In the left track frame of a ride-on tracked vehicle, this strut joins a wheel-carrying spine to the round pivot boss above it. The spine is a 40 mm square tube with a level top; the boss is 70 mm in diameter, and its axis runs level across the spine, 202 mm above that top. Taking the point on the spine's centreline straight below the boss axis as datum, the strut stands 100 mm forward and 6 mm outboard, and aims at the boss axis 46 mm outboard. Two other legs, each 20 mm wide across the track, reach the same boss 38 mm further in and 24 mm further out. On rough ground it may take 2,900 N along its length, and 110 N m of sideways bending at the boss when the vehicle skids round. It lives in mud and snow; 40 are needed a year.

The sideways bending decides the section; 2,900 N along the strut is only about 13 MPa. I take rectangular tube 40 × 20 × 2 in S235, with the 40 mm in the plane of the track. The 20 mm side fits between the other two legs at the boss and still has a section modulus of 1,380 mm³ in the weak direction, so 110 N m gives 80 MPa. A 20 mm square tube would see about 150 MPa beside a weld that is loaded in every turn.

The strut leans 28 degrees from the vertical, rearward and outward at once. Its foot is cut level, so that it sits flat on the spine; at 6 mm outboard only one corner reaches just onto the tube's rounded edge. The head is hollowed to the boss's 70 mm diameter. Both ends then close with hardly a gap to fill, and the weld can run all round, provided that the strut is welded to the boss before the other two legs are set: they leave only about 12 mm on its inner side and 3 mm on its outer side, too little for the torch.

The model, in build123d:

```python
"""Left strut, built in its own frame (see leg_frame).

MID_LEG gives its section, foot (x, y) and head (x, y, z) in the vehicle's frame: x outboard from the
vehicle's middle, with the spine's centreline at 496; y rearward from the boss's axis; z up from the ground.
"""

from build123d import *

TUBE = 40
BELT_T = 8
LUG_H = 17
WHEEL_D = 140
WHEEL_Z = LUG_H + BELT_T + WHEEL_D / 2
AXLE_Z = 317  # height of the boss's axis, at y = 0
SPINE_TOP = WHEEL_Z + TUBE / 2
BOSS_D = 70
MID_LEG = ((40, 20), (502, -100), (542, 0, AXLE_Z))
LEG_WALL, LEG_R = 2, 3


def tube_section(w, h, wall, radius, z=0):
    with BuildSketch(Plane.XY.offset(z)) as sketch:
        RectangleRounded(w, h, radius)
        RectangleRounded(w - 2 * wall, h - 2 * wall, radius - wall, mode=Mode.SUBTRACT)
    return sketch.sketch


def circles(plane, points, d):
    with BuildSketch(plane) as sketch:
        with Locations(*points):
            Circle(d / 2)
    return sketch.sketch


def leg_frame(leg, side):
    """A leg's own frame: the origin on the spine, Z toward the boss, X in the plane of the track."""
    _, (x, y), head = leg
    foot = Vector(side * x, y, SPINE_TOP)
    way = (Vector(side * head[0], *head[1:]) - foot).normalized()
    return Plane(foot, x_dir=Vector(0, way.Z, -way.Y), z_dir=way)


def leg_cuts(leg, side):
    """In the leg's frame: the normal of its foot, a point on the boss's axis, and that axis."""
    frame = leg_frame(leg, side)
    local = lambda way: frame.to_local_coords(frame.origin + Vector(way))
    return local((0, 0, 1)), frame.to_local_coords(Vector(side * leg[2][0], 0, AXLE_Z)), local((1, 0, 0))


LEG_SHORT = 12  # the sawn end stops so far short of the boss's axis
leg = MID_LEG
side = 1

foot, centre, axis = leg_cuts(leg, side)
with BuildPart() as part:
    extrude(tube_section(*leg[0], LEG_WALL, LEG_R, -TUBE), amount=centre.Z - LEG_SHORT + TUBE)
    split(bisect_by=Plane((0, 0, 0), z_dir=foot))
    extrude(circles(Plane(centre, z_dir=axis), [(0, 0)], BOSS_D), amount=BOSS_D, both=True, mode=Mode.SUBTRACT)

result = part.part
```
